Two trays lie side by side on a moving plate. Along each long side they need a guide, so that an operator can drop them in without looking.

The plate is 404 mm long and 290 mm wide. Measured from its centre:
- Tapped M4 holes for this guide lie at x ±130, y ±140, through 9.5 mm of plate.
- The trays are 269 mm deep and centred, and want about 0.5 mm of play at each side. They are 8 mm thick.
- A gripper comes down to 21 mm above the plate and may pass over the guide, so screw heads must not stand proud. The connector in its jaws comes down to 10.5 mm above the plate; the gripper rises 30 mm before it carries one across the guide.
- Hands push trays against it many times a shift.

Make 24 a year.

The guide's inner face belongs at y = 135, which gives a 269 mm tray 0.5 mm at each side. The screws lie at y = 140, so a bar 10 mm wide and centred on them puts the face there.

It is 12 mm high: 4 mm above the tray, so the tray cannot ride over it, and 9 mm below the gripper's lowered jaws. A connector in those jaws would hang 1.5 mm below the guide's top, so it must cross raised, and then clears the guide by 28.5 mm. Each M4 head sits in an 8 mm counterbore with 7.5 mm of metal beneath. The 4 mm head ends 0.5 mm below the top. The counterbore leaves 1 mm of wall at each side up to the bevels, which thin it to nothing at the rim. That is enough because the clamping force goes straight down.

Flat aluminium bar needs only sawing to 364 mm, two drilled holes and two milled bevels. I break the edges for the operator's hands and anodise it against wear.

With a square inner top edge, a tray that comes down more than 0.5 mm off lands on the guide, so it cannot be dropped in without looking. That edge therefore has a bevel of 1.5 mm at 45° along its whole length, which catches a tray up to 2 mm off. Below the bevel, the upright face still reaches 2.5 mm above the tray. The outer top edge has the same bevel, so one bar serves both sides of the plate and fits either way round. The bevels cut 0.5 mm into the counterbores' rims but stay clear of the screw heads.

The three bars across the plate leave a tray the same 0.5 mm at each side. I ask their designer for the same 1.5 mm bevel on both long top edges, or a tray can still land on those.

The part in CadQuery (millimetres):

```python
"""Long fence.

x and y count from the middle of the bar, which lies at y = 140 or -140 on the plate. The plate's top is at z = 52.53.
"""

import cadquery as cq

CLEARANCE = {3: 3.4, 4: 4.5, 5: 5.5, 6: 6.6, 8: 9, 10: 11}
COUNTERBORE = {3: 6.5, 4: 8, 5: 9.5, 6: 11, 8: 14.5, 10: 17.5}
PLATE_10 = 9.53
CARRIAGE_TOP = 43
CARRIER_LENGTH = 404  # the plate under the trays, about its own centre in x and y
CARRIER_TOP = CARRIAGE_TOP + PLATE_10
FENCE, FENCE_HEIGHT = 10, 12
FENCE_BEVEL = 1.5  # leads a tray in; on both long top edges, so that the bar fits either way round
LONG_FENCE = CARRIER_LENGTH - 40
SCREW_SIZE, SCREW_GRIP = 4, 7.5
SCREW_POINTS = [(-130, 0), (130, 0)]

result = (
    cq.Workplane("XY", origin=(0, 0, CARRIER_TOP))
    .box(LONG_FENCE, FENCE, FENCE_HEIGHT, centered=(True, True, False))
    .edges("|X and >Z")
    .chamfer(FENCE_BEVEL)
    # Clearance holes with their counterbores
    .faces(">Z")
    .workplane(origin=(0, 0, 0))
    .pushPoints(SCREW_POINTS)
    .cboreHole(CLEARANCE[SCREW_SIZE], COUNTERBORE[SCREW_SIZE], FENCE_HEIGHT - SCREW_GRIP)
)
```
